This is the main arm of a 2-tonne floor jack. It swings from 2° to 80° above level and carries the saddle at its tip. Sizes run from the main pivot's axis, with the arm level.

- Pivot: a hub tube, 142.5 mm long: 44.45 mm in diameter over the middle 96 mm, and 37 mm at the ends, which stand out 23 mm each side.
- Tip: saddle carrier on 16 mm pins, 417 mm ahead.
- Hydraulic ram: a 25 mm pin, 38 mm ahead and 66 mm above, held in two lugs that are welded to the hub and the arm. The pin enters from one side.
- The cylinder, 60.3 mm in diameter, lies under the arm on the centre line.
- Links pass each side, 50.5 mm from the centre line.
- A stiffening plate, 6.35 mm thick and 55 mm deep, is added inside each side near the tip.
- Return springs: an 8 mm peg each side, 142 mm ahead and 21 mm above.
- Load: 19.6 kN down at the tip. If it sits off centre on the saddle, the carrier also pulls or pushes along the arm with up to 34 kN.
- Height above the pivot: at most 120 mm.
- 2,000 a year.

A channel open below gives depth against bending and leaves room for the cylinder. It is S355 plate of cold-forming grade, 6.35 mm thick, laser cut and pressed in a U die with a 7 mm inside radius. At 96 mm wide it clears each link by 2.5 mm, and the 83.3 mm inside clears the cylinder.

The back slopes down 10.5° toward the tip, as the bending moment falls, and stops 310 mm along the slope, clear of the carrier. The load puts the top edge in tension, so a notch there would start a crack. The bends therefore run out into the sides with R35, and the back's front corners have R20. At that place, with the stiffening plates, the nominal stress is 19.6 kN × 115 mm / 13,500 mm³ = 167 MPa. The 34 kN along the arm adds about 24 MPa.

One side has a 27 mm hole through which the ram's pin is pushed in. The tip eyes are 16.2 mm and are reamed after welding, so that they line up.

The part in FreeCAD (millimetres):

```python
"""Lift arm."""

import FreeCAD as App
import Part
from FreeCAD import Vector
from math import acos, atan2, cos, hypot, pi, radians, sin

PLATE = 6.35
GAP = 0.2
ARM = 417
ARM_HALF, ARM_R, TIP_R, TIP_PIN = 48, 7, 17, 16
ARM_IN = ARM_HALF - PLATE
BACK_H, BACK_SLOPE, BACK_FROM, BACK_TO = 106, 10.5, 30, 310
RUN_OUT, RUN_OUT_R, MOUTH_R = 353, 35, 20  # the back's bends run out into the cheeks' edges: where, and their radii from the side and from above
HUB_MID = 44.45
RAM_PIN, PIN_WAY_D = (-38, 66), 27
PEG = (-142, 21)
PEG_SHANK = 8


def on_back(along, depth):
    """A point of the arm, measured along its sloping back and down from it."""
    c, s = cos(radians(BACK_SLOPE)), sin(radians(BACK_SLOPE))
    return -along * c + depth * s, BACK_H - along * s - depth * c


def outline(y, *spots):
    """A wire at y, drawn anticlockwise round corners (x, z) and arcs (centre x, centre z, radius; negative if hollow)."""
    spots = [(*s, 0)[:3] for s in spots]
    following = spots[1:] + spots[:1]
    outs = [
        atan2(bz - az, bx - ax) - acos((ra - rb) / hypot(bx - ax, bz - az))
        for (ax, az, ra), (bx, bz, rb) in zip(spots, following)
    ]

    def rim(spot, angle):
        x, z, r = spot
        return Vector(x + r * cos(angle), y, z + r * sin(angle))

    edges = []
    for a, b, into, out in zip(spots, following, outs[-1:] + outs[:-1], outs):
        if a[2]:
            turn = (out - into) % (2 * pi)
            if a[2] < 0:
                turn -= 2 * pi
            edges.append(Part.Arc(rim(a, into), rim(a, into + turn / 2), rim(a, out)).toShape())
        edges.append(Part.LineSegment(rim(a, out), rim(b, out)).toShape())
    return Part.Wire(edges)


def cross_hole(d, place):
    """Cutter for a hole along y through everything, at (x, z)."""
    x, z = place
    return Part.makeCylinder(d / 2, 200, Vector(x, -100, z), Vector(0, 1, 0))


def bent_block(half, top, r):
    """A block as long as the back, with its two long upper edges rounded."""
    block = Part.makeBox(
        RUN_OUT - BACK_FROM, 2 * half, top + 2 * root, Vector(-RUN_OUT, -half, -2 * root)
    )
    bends = [
        e for e in block.Edges
        if abs(e.CenterOfMass.y) > half - 0.01 and e.CenterOfMass.z > top - 0.01
    ]
    return block.makeFillet(r, bends)


ARM_TIP = [(-352, 17, 10), (-386, 34, -20), (-ARM, 0, TIP_R), (-370, 18, 40)]
root = PLATE + ARM_R

# the bent back, made level and then sloped; its legs reach down into the cheeks
mouth_l, mouth_w = 2 * (RUN_OUT - BACK_TO), 2 * ARM_IN - 1
mouth = Part.makeBox(
    mouth_l, mouth_w, 2 * root, Vector(-RUN_OUT - mouth_l / 2, -mouth_w / 2, -root)
)
mouth = mouth.makeFillet(MOUTH_R, [e for e in mouth.Edges if abs(e.CenterOfMass.z) < 0.01])

back = bent_block(ARM_HALF, 0, root).cut(bent_block(ARM_IN, -PLATE, ARM_R)).cut(mouth)
back = back.rotated(Vector(0, 0, 0), Vector(0, 1, 0), -BACK_SLOPE)
back = back.translated(Vector(0, 0, BACK_H))

cheek = Part.Face(outline(
    ARM_HALF,
    (0, 0, 30), on_back(BACK_FROM, root), on_back(RUN_OUT, root), *ARM_TIP, (-300, -22),
)).extrude(Vector(0, -PLATE, 0))

# the way in for the ram's pin
pin_way = Part.makeCylinder(
    PIN_WAY_D / 2,
    3 * PLATE,
    Vector(RAM_PIN[0], ARM_HALF - 3 * PLATE / 2, RAM_PIN[1]),
    Vector(0, 1, 0),
)

result = (
    back.fuse(cheek)
    .fuse(cheek.mirror(Vector(0, 0, 0), Vector(0, 1, 0)))
    .cut(cross_hole(2 * RUN_OUT_R, on_back(RUN_OUT, root + 0.4 - RUN_OUT_R)))
    .cut(cross_hole(HUB_MID + GAP, (0, 0)))
    .cut(cross_hole(TIP_PIN + GAP, (-ARM, 0)))
    .cut(cross_hole(PEG_SHANK + GAP, PEG))
    .cut(pin_way)
    .removeSplitter()
)
Part.show(result)
```
